We need the control panel for a bench dispenser, 200 a year. It closes a sloping opening 250 mm wide and 73.9 mm high, lying on flanges 3 mm below the surrounding face. Datum: centreline, and the opening's lower edge; x right, y up the slope, in mm.

- Housing screws: M4 at (±116, 7 and 67).
- Rocker switch: 20 mm body at (−103,37), with a 3 mm key reaching 11 mm to the right.
- Air regulator, 180 g: M30 neck at (−66,37). Gauge: 41 mm body at (−17,37). Stop button: M16 at (17.5,13).
- Keys: five 10 mm caps at y=35.5, x=38 to 98 in steps of 15.
- Display lens: 57.8 × 13.8 at (68,51.5).
- At x=51.5, 71.5 and 91.5: 7 mm lamps at y=21, M6 toggles at y=9.
- Circuit board: four M3 supports at (31 and 105, 44 and 62), later covered by a stuck-on fascia.
- Earth stud: M4 at (−92,13).

Hands and adhesive touch it daily.

Every feature is a hole through a flat plate, so the panel is laser cut in one pass. The flanges lie 3 mm down, and 3 mm of 5052 aluminium fills that step flush. It is also thick enough to hold pressed-in standoffs for the board and a pressed earth stud, so no board screws show on the front. Black powder coat takes the daily handling. It is 0.06 to 0.1 mm thick and narrows an open hole by 0.12 to 0.2 mm, which can use up all of a 0.2 mm clearance. The holes for the rocker, stop button and toggles, and the keyway's width, are therefore cut 0.4 mm over size, which leaves at least 0.2 mm under the coat without masking them. The standoffs and the earth stud are pressed into bare metal before coating, and their threads masked.

The outline is 246 by 73 mm. That leaves 2 mm at each side and about 0.5 mm above and below, so the panel drops in without fitting.

Threaded necks get 0.4 mm of clearance as cut, and keep at least 0.2 mm once the panel is coated. The key caps move and sit on a separate board, so their holes are 11.2 mm, 0.6 mm clear all round as cut and at least 0.5 mm once coated, and the display's window has the same margin. The rocker's hole has a 3.4 mm keyway, which stops the switch from turning when it is pressed off centre.

The model, in FreeCAD:

```python
"""Front panel."""

import FreeCAD as App
import Part
from FreeCAD import Vector

CLEARANCE = {3: 3.4, 4: 4.5, 5: 5.5, 6: 6.6}
CLINCH_HOLE = {3: 4.2, 4: 5.4, 5: 6.4}
PANEL_W, PANEL_H, PANEL_T, PANEL_GAP = 246, 73, 3, 0.5
PANEL_SCREWS = [(x, y) for y in (7, 67) for x in (-116, 116)]
# Holes are as cut; powder coat narrows the open ones by 0.12 to 0.2
ROCKER_AT, ROCKER_HOLE, ROCKER_KEY = (-103, 37), 20.4, (3.4, 11.3)  # the keyway's width and reach, under the bezel
REGULATOR_AT, REGULATOR_HOLE = (-66, 37), 30.4
GAUGE_AT, GAUGE_HOLE = (-17, 37), 41.4
STOP_AT, STOP_HOLE = (17.5, 13), 16.4
PANEL_EARTH_AT = (-92, 13)  # flush stud; like the standoffs, pressed in before the coat, thread masked
WINDOW_AT, WINDOW_SIZE = (68, 51.5), (59, 15)
KEYS, KEY_HOLE = [(38 + 15 * k, 35.5) for k in range(5)], 11.2
SWITCH_X = [51.5, 71.5, 91.5]
LAMPS, LAMP_HOLE = [(x, 21) for x in SWITCH_X], 8
TOGGLES, TOGGLE_HOLE = [(x, 9) for x in SWITCH_X], 6.4
STANDOFFS = [(x, y) for y in (44, 62) for x in (31, 105)]


def rounded_plate(x, y, w, h, r):
    """Plate of the panel's thickness with its low corner at x, y and its upright edges rounded."""
    box = Part.makeBox(w, h, PANEL_T, Vector(x, y, 0))
    upright = [e for e in box.Edges if e.BoundBox.ZLength > PANEL_T / 2]
    return box.makeFillet(r, upright)


part = rounded_plate(-PANEL_W / 2, PANEL_GAP, PANEL_W, PANEL_H, 1.5)

for d, points in ((CLEARANCE[4], PANEL_SCREWS), (ROCKER_HOLE, [ROCKER_AT]), (REGULATOR_HOLE, [REGULATOR_AT]), (GAUGE_HOLE, [GAUGE_AT]), (STOP_HOLE, [STOP_AT]),
                  (KEY_HOLE, KEYS), (LAMP_HOLE, LAMPS), (TOGGLE_HOLE, TOGGLES), (CLINCH_HOLE[3], STANDOFFS), (4, [PANEL_EARTH_AT])):
    for x, y in points:
        part = part.cut(Part.makeCylinder(d / 2, PANEL_T, Vector(x, y, 0)))

part = part.cut(rounded_plate(WINDOW_AT[0] - WINDOW_SIZE[0] / 2, WINDOW_AT[1] - WINDOW_SIZE[1] / 2, *WINDOW_SIZE, 1))
part = part.cut(rounded_plate(ROCKER_AT[0], ROCKER_AT[1] - ROCKER_KEY[0] / 2, *ROCKER_KEY[::-1], 0.3))

result = part.removeSplitter()
Part.show(result)
```
